A steel clamp ring pulls a glass vessel up against its lid. This part lies between the two, so that metal never touches glass. Heights are from the top of the clamp ring's lower lip.

- Glass: 96 mm outside, with a flange of 112 mm; a 3 mm fillet joins wall and flange
- When clamped, the flange's underside stands 1.6 mm above the lip
- Clamp ring: lip 3 mm thick with a bore of 102 mm; 113.6 mm inside above it
- A soft seat ring, bore 95.6 mm, sits on the glass directly below the lip
- Load: the push of the lid's O-ring, plus about 120 N from 0.15 bar in the vessel
- It must stay in place under the flange when the clamp is taken off
- Steam at 121 °C, again and again
- 600 a year; a simple mould is affordable

Silicone is soft enough to spread the clamp's pull over the glass and keeps its spring through repeated steaming. The ring is pressed in a simple two-part mould, which 600 a year can carry.

The working part is a flat rim 2 mm thick, out to 112 mm. The clamp leaves it 1.6 mm, so it is squeezed by a fifth and evens out small errors in glass and casting.

A rim alone would drop down the vessel each time the clamp came off. So a collar runs 3 mm down through the lip's bore and stands on the seat ring. Its own bore of 95.6 mm is stretched onto the 96 mm glass. At 101 mm outside, or 101.4 when stretched, it has 0.3 mm of room all round in the lip, which also keeps the lip's edge off the glass.

The inner top edge is cut back at 45° by 3.2 mm. Without that, the rubber would jam on the 3 mm fillet and not lie flat under the flange.

CAD program (OpenSCAD, mm):

```openscad
// Cushion.

$fn = 192;

RIM_D = 112;
RIM_H = 8;
LID_T = 12;
SEAL_GAP = 0.4;
CLAMP_BORE = 102;
CLAMP_FOOT = -25;
CLAMP_LIP = 3;
CUSHION_T = 2;
SEAT_BORE = 95.6;
RIM_Z = -LID_T - SEAL_GAP;

bore = SEAT_BORE / 2;
collar = CLAMP_BORE / 2 - 0.5;
under = RIM_Z - RIM_H - CLAMP_FOOT - CLAMP_LIP;

// Round piece from its half section, as [radius, height] points.
module turned(points) {
    rotate_extrude()
        polygon(points);
}

turned([
    [bore, -CLAMP_LIP],
    [collar, -CLAMP_LIP],
    [collar, 0],
    [RIM_D / 2, 0],
    [RIM_D / 2, CUSHION_T],
    [collar + 0.5, CUSHION_T],
    [bore, under - 2.8]
]);
```
